A mop roller is driven by a motor that sits inside a plastic sleeve, and the sleeve's open end faces a chamber full of spray and detergent. Something has to close that end: the bore is 26.6 mm at the outer face and narrows slightly inward, the motor's tail begins 3.5 mm below that face, and a lead about 2 mm thick comes out 7 mm off the centre. There is splash but no standing pressure, the closure must come out if the motor is changed, and each of 200,000 robots a year takes one.

With no pressure to hold, a soft plug is enough; a moulded cap with its own seal would add a tool for nothing. I cut a disc from 2 mm EPDM sheet, which stands water and detergent.

The disc is 27 mm across, about 0.4 mm more than the bore, so it is squeezed all round and stays in by friction. At 2 mm it fits in the 3.5 mm above the motor and still sits below the outer face, where nothing can catch it.

A 2 mm hole, 7 mm off the centre, lets the lead through with a close fit, enough against splash. The lead has to be threaded before its plug goes on. Hole and outline are cut on the same steel-rule die, so their positions agree. To reach the motor, one pries the disc out.

The part in build123d (millimetres):

```python
"""Motor cap."""

import math
from build123d import *

DRAFT, DEEP = 1.0, 0.6  # degrees: usual, and on deep walls and holes


def lean(depth, draft=DEEP):
    return depth * math.tan(math.radians(draft))


CAP_D = 27
CAP_LEAD = (0, 7)
PLANES = {"z": (Plane.XY, 1), "x": (Plane.YZ, 1), "y": (Plane.XZ, -1)}


def disc(centre, d):
    return Face(Wire.make_circle(d / 2, Plane((*centre, 0))))


def discs(centres, d):
    return [disc(centre, d) for centre in centres]


def prism(outline, start, end, draft=DRAFT, axis="z"):
    """The outline lies at start, and draws in by the draft toward end."""
    plane, way = PLANES[axis]
    face, run = plane.offset(way * start) * outline, plane.z_dir * way * (end - start)
    if not draft:
        return Solid.extrude(face, run)
    if len(face.edges()) == 1:
        r = face.edge().radius
        return Solid.make_cone(r, r - lean(run.length, draft), run.length, Plane(face.edge().arc_center, z_dir=run))
    solid = Solid.extrude_taper(outline, (0, 0, run.length), draft)
    return plane.offset(way * start) * (solid if way * (end - start) > 0 else solid.mirror(Plane.XY))


def pad(outlines, start, end, draft=DRAFT, axis="z", mode=Mode.ADD):
    add([prism(face, start, end, draft, axis) for face in (outlines if isinstance(outlines, list) else [outlines])], mode=mode)


def pocket(outlines, mouth, floor, draft=DRAFT, axis="z"):
    pad(outlines, mouth, floor, draft, axis, Mode.SUBTRACT)


def holes(centres, d, mouth, floor, draft=DEEP, axis="z"):
    pocket(discs(centres, d), mouth, floor, draft, axis)


with BuildPart() as part:
    pad(disc((0, 0), CAP_D), 0, 2, 0)
    holes([CAP_LEAD], 2, 0, 2, 0)

result = part.part
```
